- What it does: gives grip to the drive wheel of a 2.8 kg household robot, on wet tiles, wood and carpet.
- Wheel hub: ABS, rim 56 mm across and 17.3 wide. Round the middle of the rim stand 18 keys, each 2.4 wide, 1.2 high and 7 long.
- Datum is the wheel's axis, which rides 33 mm above the floor.
- The wheel arch is 69.4 mm across.
- Up to 14 N of weight on the wheel, and 0.55 N m of torque at the peak.
- It must not creep round the hub or walk off sideways, and must not mark floors.
- 200,000 a year.

The peak torque is 0.55 / 0.028 = 20 N at the rim, which a stretched-on ring could slip under. So the TPE is moulded directly over the hub. It flows round the 18 keys, whose flanks share the load at 20 / (18 x 7 x 1.2) = 0.13 MPa, and their ends stop it from walking sideways.

The band is 2.7 thick, which leaves 1.5 over the keys. On it stand block lugs 2.3 high, out to the 66 mm diameter that the axle's height asks for. They bite into carpet and let water escape on tiles.

There are two rows of 18 lugs, half a pitch apart. A lug is 5.4 wide and the gap beside it about 6, so one row fills most of the other's gaps and the wheel rolls without thumping. The mould parts between the rows, and each row draws out its own way.

CAD program (CadQuery, mm):

```python
"""Tyre."""

from math import radians, tan

import cadquery as cq

FINE = 0.6  # degrees of draft: on walls and ribs
WHEEL_D, WHEEL_W, RIM_D, LUGS = 66, 17.3, 56, 18
RIM_KEYS, RIM_KEY = 18, (2.4, 1.2, 7)  # width, height and length of the keys under the tyre


def make_tyre():
    """Two rows of block lugs, half a pitch apart, moulded over the hub."""
    middle = WHEEL_W / 2
    rim_r, tread_r = RIM_D / 2, WHEEL_D / 2
    tread_end_r = tread_r - middle * tan(radians(FINE))
    width, height, length = RIM_KEY

    band = cq.Workplane("XY").circle((WHEEL_D - 4.6) / 2).circle((RIM_D - 1) / 2).extrude(WHEEL_W)

    upper_lugs = (
        cq.Workplane("XY", origin=(0, 0, middle))
        .polarArray(tread_r - 1.5, 180 / LUGS, 360, LUGS)
        .rect(3.2, 5.4)
        .extrude(middle, taper=FINE)
    )
    lower_lugs = upper_lugs.mirror("XY", (0, 0, middle)).rotate((0, 0, 0), (0, 0, 1), 180 / LUGS)

    # The bore and the tread both taper from the middle; the seam lies between two lugs
    envelope = (
        cq.Workplane("XZ")
        .polyline([
            (rim_r - 0.1, 0),
            (tread_end_r, 0),
            (tread_r, middle),
            (tread_end_r, WHEEL_W),
            (rim_r - 0.1, WHEEL_W),
            (rim_r, middle),
        ])
        .close()
        .revolve(360, (0, 0, 0), (0, 1, 0))
        .rotate((0, 0, 0), (0, 0, 1), 90 / LUGS)
    )

    # Keys round the middle of the rim hold the tyre both ways and against turning
    upper_keys = (
        cq.Workplane("XY", origin=(0, 0, middle))
        .polarArray(rim_r + height / 2 - 0.25, 90 / RIM_KEYS, 360, RIM_KEYS)
        .rect(height + 0.5, width)
        .extrude(length / 2, taper=1)
    )
    lower_keys = upper_keys.mirror("XY", (0, 0, middle))

    return (
        band.union(upper_lugs)
        .union(lower_lugs)
        .intersect(envelope)
        .cut(upper_keys)
        .cut(lower_keys)
    )


result = make_tyre()
```
